Please seal the joint between a cable gland and the wall of an electronics box. The box is part of an iron casting, and the wall is left as cast there, uneven by up to 1 mm.

All sizes are from the hole's centre. The wall has a 76 mm hole for the cables. The gland's body, 72 mm in diameter, goes into it, and its flat flange, 126 mm in diameter, covers it from inside the box. Six M6 screws on a 104 mm circle pull the flange toward the wall. The box has to meet IP67, and its inner pressure can rise to 0.25 bar. It stands in dust and is hosed down. The joint is opened only when the cables are renewed. 400 a year.

The rough wall decides the material. A thin rubber sheet would bridge the hollows, and milling a seat deep inside a box costs far more than a softer gasket. I use closed-cell foam, 5 mm thick, squeezed to about 3.5. That 1.5 mm of squeeze follows 1 mm of unevenness and still presses everywhere. Closed cells don't soak up water.

The ring takes its outside, 126 mm, from the flange and its hole, 76 mm, from the wall, so it doesn't narrow the way for the gland's body. Six 6.6 mm holes on the 104 mm circle let the screws through. Inside them an unbroken band more than 10 mm wide remains, so water in the cable hole can't reach a screw and creep past it into the box. A steel-rule die cuts outline and holes in one stroke.

The model, in CadQuery:

```python
"""Gland gasket."""

import cadquery as cq

CLEAR = {4: 4.5, 5: 5.5, 6: 6.6, 8: 9, 10: 11, 12: 13.5, 16: 17.5, 20: 22, 24: 26}
TRANSIT_D = 76
FLANGE_D = 126
SCREW_COUNT, SCREW_CIRCLE_D = 6, 104
FOAM = 5

result = (
    cq.Workplane("XY")
    .circle(FLANGE_D / 2)
    .circle(TRANSIT_D / 2)
    .extrude(FOAM)
    .cut(
        cq.Workplane("XY")
        .polarArray(SCREW_CIRCLE_D / 2, 0, 360, SCREW_COUNT)
        .circle(CLEAR[6] / 2)
        .extrude(FOAM)
    )
)
```
